In a prosthetic wrist, a coiled spring of 1.2 mm wire presses outward in a fixed sleeve. It slides when the motor turns the hand, and grips when the hand is loaded. Design the sleeve. Stations are in mm toward the elbow.

- Sits in an aluminium ring bored 44.03 mm.
- Backs the outer ring of a bearing, 41 mm outside, whose rear face is at 4.4.
- A motor plate closes the space at 14.
- The spring lies from 5.4 to 13.8 and needs a bore of 42.4 mm; it works from 0.04 under to 0.13 over. It is pushed in from the rear.
- A hub disc of 38 mm turns from 4.9 to 7.1, and a gear of 39.8 mm from 5.4 on. Neither may touch.
- Torque: 0.12 N m while sliding, 1.5 N m while gripping.
- Greased, without seals. Ten a year.

The spring rubs here each time the wrist turns, and its grip depends on the bore staying in size. Soft aluminium would wear, so the track gets its own sleeve of 420 stainless steel: turned, hardened, then ground outside and in the bore.

Between the 44 mm outside and the 42.4 mm track only 0.8 mm of wall is left. The surrounding ring supports it. Bonded over its length of 9.6 mm, the sleeve sees 1.5 N m/22 mm = 68 N at its outside, which is little for that area.

A lip 0.8 mm thick at the front presses on the bearing's outer ring. Its 39.2 mm bore clears the hub disc by 0.6 mm all round, and its rear face at 5.2 stays in front of spring and gear. A chamfer of 0.3 mm at the rear leads the spring in.

CAD program (build123d, mm):

```python
"""Wrist liner."""

from build123d import *

LEAD_IN = 0.3
WRIST_BEARING = (30, 41, 5)
BEARING_X = -0.6
BEARING_REAR = BEARING_X + WRIST_BEARING[2]
LINER_D, LINER_BORE, LINER_LIP = 44, 42.4, (39.2, 0.8)  # the wrap spring runs in it, and its lip backs the bearing
PLATE_FRONT = 14


def add_turned(*profile):
    """Revolves a closed profile of (diameter, z) about z."""
    with BuildSketch(Plane.XZ) as section:
        with BuildLine():
            Polyline([(d / 2, z) for d, z in profile], close=True)
        make_face()
    revolve(section.sketch, Axis.Z)


def pin_profile(d, z0, z1, edge=LEAD_IN):
    return [(d - 2 * edge, z0), (d, z0 + edge), (d, z1 - edge), (d - 2 * edge, z1)]


def hollow(outside, inside):
    return [*outside, *inside[::-1]]


LINER_FLOOR = BEARING_REAR + LINER_LIP[1]
LINER_PROFILE = (
    [*pin_profile(LINER_D, BEARING_REAR, 0)[:2], (LINER_D, PLATE_FRONT)],
    [(LINER_LIP[0], BEARING_REAR), (LINER_LIP[0], LINER_FLOOR), (LINER_BORE, LINER_FLOOR), (LINER_BORE, PLATE_FRONT - LEAD_IN), (LINER_BORE + 2 * LEAD_IN, PLATE_FRONT)],
)

with BuildPart() as liner:
    add_turned(*hollow(*LINER_PROFILE))

result = liner.part
```
